- Rotor shaft and output of a 3000 rpm servo motor; 20,000 a year.
- Datum: mounting face z = 0, z rearward.
- Customer's hub: 16 mm (0/−0.018), tip at z = −35; key 5 × 5 × 25, 3 mm from the tip; M5 end thread.
- Lip seal for 20 mm at z = 1.8 to 6.8, pushed on from the front.
- Front bearing: bore 20, z = 9 to 23, inner land 28.6 mm, pressed on from the front; a 20 × 1.2 circlip holds it.
- Rotor core with end rings: bore 22, z = 31 to 91, pressed on from the rear. A 3 mm tab reaches in to radius 10.1, from z = 34 to 88; the end rings have none.
- Rear bearing: bore 15, z = 94 to 105.
- Encoder hub: bore 8, from z = 115.8; set screw at z = 118.5, in line with the core's tab. Cover floor at z = 146.
- Loads: 390 N across at z = −19.5, 150 N inward, 7.1 N m.

Bending peaks at the front bearing: 390 N × 35.5 mm = 13.8 N m, or 18 MPa on 20 mm. C45 carries that without hardening. The shaft is turned from bar, knurled, milled and ground between centres.

A 26 mm collar between front bearing and core stops both. From there the diameters fall toward each end, so every part slides on from its own side. Bearing seats are ground to k5, with run-outs for the wheel.

The seal track is 19.95 mm, so the bearing passes it freely and does not score it. A ramp from 18.35 mm opens the seal's lip. The track is unhardened, which is a wear risk to be tested.

The core sits on a knurled 22.06 mm seat, and a keyway takes its tab. This keyway, the output keyway and the encoder's flat all lie on one side. The magnets and encoder are thus set to each other by the shaft.

CAD program (FreeCAD, mm):

```python
"""Shaft."""

import FreeCAD as App
import Part
from FreeCAD import Vector
import math

FLANGE_T = 10
HOUSING_L = 91.5
REAR_T = 7.5
REAR_Z = FLANGE_T + HOUSING_L
COVER_Z = REAR_Z + REAR_T
LEAD_IN, SLIP = 0.5, 0.02                       # chamfer of a seat; play of a pilot
FRONT_BEARING, FRONT_BEARING_Z = (20, 47, 14, 28.6), 9      # 6204: bore, outside, width, inner ring
COLLAR_Z = FRONT_BEARING_Z + FRONT_BEARING[2]
SEAL = (20, 30, 5)
SHEET = 0.5
LAMINATIONS = 108
STACK_Z = 34
STACK_L = SHEET * LAMINATIONS
CORE_BORE = 22
CORE_KEY_W, CORE_KEY_R = 3, 10.1                # the tab in the core's bore: its width, and the radius it reaches in to
RING_T = 3
SHAFT_D = 16
SHAFT_OUT = 35
SHOULDER_Z = -4.5
KEY_W = 5
KEY_L = 25
KEY_FROM_TIP = 3
KEYWAY_DEPTH = 3
END_THREAD, END_THREAD_L, END_DRILL_L, END_CONE_D = 5, 12, 16, 7        # depths
COLLAR_D, COLLAR_RELIEF, KNURL_FIT, BEARING_FIT = 26, 0.7, 0.06, 0.006      # both bearing seats are k5
REAR_SHOULDER_D, TAIL_D, TAIL_FROM, TAIL_END = 19, 8, 106, 140
SEAL_TRACK, SEAL_RAMP = SEAL[0] - 0.05, (1.6, 1.5)          # within the seal's h11, but kept under the bearing's least bore of 19.99, so that the bearing passes freely; its lead-in, on the diameter and long
CLIP_D = 19
CLIP_W = 1.3
FLAT_DEPTH, FLAT_L = 0.5, 6                     # for the encoder's first set screw, in line with the core's keyway
UNDERCUT_W, UNDERCUT = 2, 0.4                   # run-out for the grinding wheel
REAR_BEARING, REAR_BEARING_Z = (15, 35, 11, 21.4), 94       # 6202
COVER_PILOT_L = 4.5
LEAF_H = 8
LEAF_Z = COVER_Z + COVER_PILOT_L
ENCODER_Z = LEAF_Z + LEAF_H + 1.8
SET_SCREW_Z = -4.8


def slope(angle):
    return math.tan(math.radians(angle))


def section(corners):
    """Half of a round piece's section, through corners (diameter, z) or (diameter, z, corner radius)."""
    points = [Vector(c[0] / 2, 0, c[1]) for c in corners]
    arcs, ends = [], []
    for i, corner in enumerate(corners):
        p = points[i]
        if len(corner) == 3:                    # a rounded corner is a square one
            radius = corner[2]
            u = (points[i - 1] - p).normalize() * radius
            v = (points[(i + 1) % len(points)] - p).normalize() * radius
            middle = p + (u + v) * (1 - math.sqrt(0.5))
            arcs.append(Part.Arc(p + u, middle, p + v).toShape())
            ends.append((p + u, p + v))
        else:
            arcs.append(None)
            ends.append((p, p))
    edges = []
    for i, arc in enumerate(arcs):
        edges.append(Part.LineSegment(ends[i - 1][1], ends[i][0]).toShape())
        if arc:
            edges.append(arc)
    return Part.Face(Part.Wire(edges))


def ring(inside, outside, start, end):
    return section([(inside, start), (outside, start), (outside, end), (inside, end)])


def revolve(face):
    return face.revolve(Vector(0, 0, 0), Vector(0, 0, 1), 360)


def slot(start, end, width, floor):
    """Cutter of a keyway along the shaft, between the centres of its round ends."""
    r = width / 2
    a, b = Vector(-r, floor, start), Vector(-r, floor, end)
    c, d = Vector(r, floor, end), Vector(r, floor, start)
    wire = Part.Wire([
        Part.LineSegment(a, b).toShape(),
        Part.Arc(b, Vector(0, floor, end + r), c).toShape(),
        Part.LineSegment(c, d).toShape(),
        Part.Arc(d, Vector(0, floor, start - r), a).toShape(),
    ])
    return Part.Face(wire).extrude(Vector(0, KEY_W, 0))


def shaft_front():
    """From the tip to the collar, as (diameter, z)."""
    end, seat = SHAFT_D - 0.01, FRONT_BEARING[0] + BEARING_FIT
    return [(end - 2 * LEAD_IN, -SHAFT_OUT), (end, LEAD_IN - SHAFT_OUT), (end, SHOULDER_Z, 0.8), (SEAL_TRACK - SEAL_RAMP[0], SHOULDER_Z), (SEAL_TRACK, SHOULDER_Z + SEAL_RAMP[1]),
            (SEAL_TRACK, FRONT_BEARING_Z - 1), (seat, FRONT_BEARING_Z - 0.5), (seat, COLLAR_Z), (COLLAR_D - 2 * LEAD_IN, COLLAR_Z), (COLLAR_D, COLLAR_Z + LEAD_IN)]


def shaft_rear():
    """From the tail to the collar."""
    tail, seat, core = TAIL_D - SLIP, REAR_BEARING[0] + BEARING_FIT, CORE_BORE + KNURL_FIT
    start, end = STACK_Z - RING_T, STACK_Z + STACK_L + RING_T + 1
    return [(tail - 2 * LEAD_IN, TAIL_END), (tail, TAIL_END - LEAD_IN), (tail, TAIL_FROM, 1), (seat - 2 * LEAD_IN, TAIL_FROM), (seat, TAIL_FROM - LEAD_IN), (seat, REAR_BEARING_Z),
            (REAR_SHOULDER_D, REAR_BEARING_Z), (REAR_SHOULDER_D, end), (core - 2 * LEAD_IN, end), (core, end - 1), (core, start), (COLLAR_D, start)]


def shaft_grooves():
    """(root diameter, from, width): the circlip's groove, the wheel's two run-outs, and the relief at the collar."""
    return [(CLIP_D, FRONT_BEARING_Z - CLIP_W, CLIP_W), (FRONT_BEARING[0] - UNDERCUT, COLLAR_Z - UNDERCUT_W, UNDERCUT_W),
            (CORE_BORE - UNDERCUT, STACK_Z - RING_T, COLLAR_RELIEF), (REAR_BEARING[0] - UNDERCUT, REAR_BEARING_Z, UNDERCUT_W)]


KEY_Z = KEY_FROM_TIP + KEY_L / 2 - SHAFT_OUT
KEY_SEAT_W = KEY_W - 0.015
KEY_SEAT = (KEY_Z - (KEY_L - KEY_SEAT_W) / 2, KEY_Z + (KEY_L - KEY_SEAT_W) / 2, KEY_SEAT_W, SHAFT_D / 2 - KEYWAY_DEPTH - 0.04)
CORE_KEYWAY = (STACK_Z - 0.3, STACK_Z + STACK_L + RING_T + 1, CORE_KEY_W + 0.05, CORE_KEY_R - 0.2)      # from, to, wide, floor; open to the rear
FLAT_Y, FLAT_Z = TAIL_D / 2 - FLAT_DEPTH, ENCODER_Z + SET_SCREW_Z

tip, core = -SHAFT_OUT, END_THREAD - 0.8
shaft = revolve(section([(0, tip), *shaft_front(), *reversed(shaft_rear()), (0, TAIL_END)]))
for root, start, width in shaft_grooves():
    shaft = shaft.cut(revolve(ring(root, COLLAR_D + 2, start, start + width)))

# tapped centre hole DIN 332 D at the tip, plain one at the tail
cone = (END_CONE_D - END_THREAD) / 2 / slope(30)
shaft = shaft.cut(revolve(section([
    (0, tip), (END_CONE_D, tip), (END_THREAD, tip + cone), (END_THREAD, tip + END_THREAD_L), (core, tip + END_THREAD_L), (core, tip + END_DRILL_L),
    (0, tip + END_DRILL_L + core / 2 / slope(59))])))
shaft = shaft.cut(revolve(section([(0, TAIL_END), (3, TAIL_END), (0, TAIL_END - 1.5 / slope(30))])))

shaft = shaft.cut(slot(*KEY_SEAT))
shaft = shaft.cut(slot(*CORE_KEYWAY))
shaft = shaft.cut(Part.makeBox(TAIL_D, TAIL_D, FLAT_L, Vector(-TAIL_D / 2, FLAT_Y, FLAT_Z - FLAT_L / 2)))

result = shaft.removeSplitter()
Part.show(result)
```
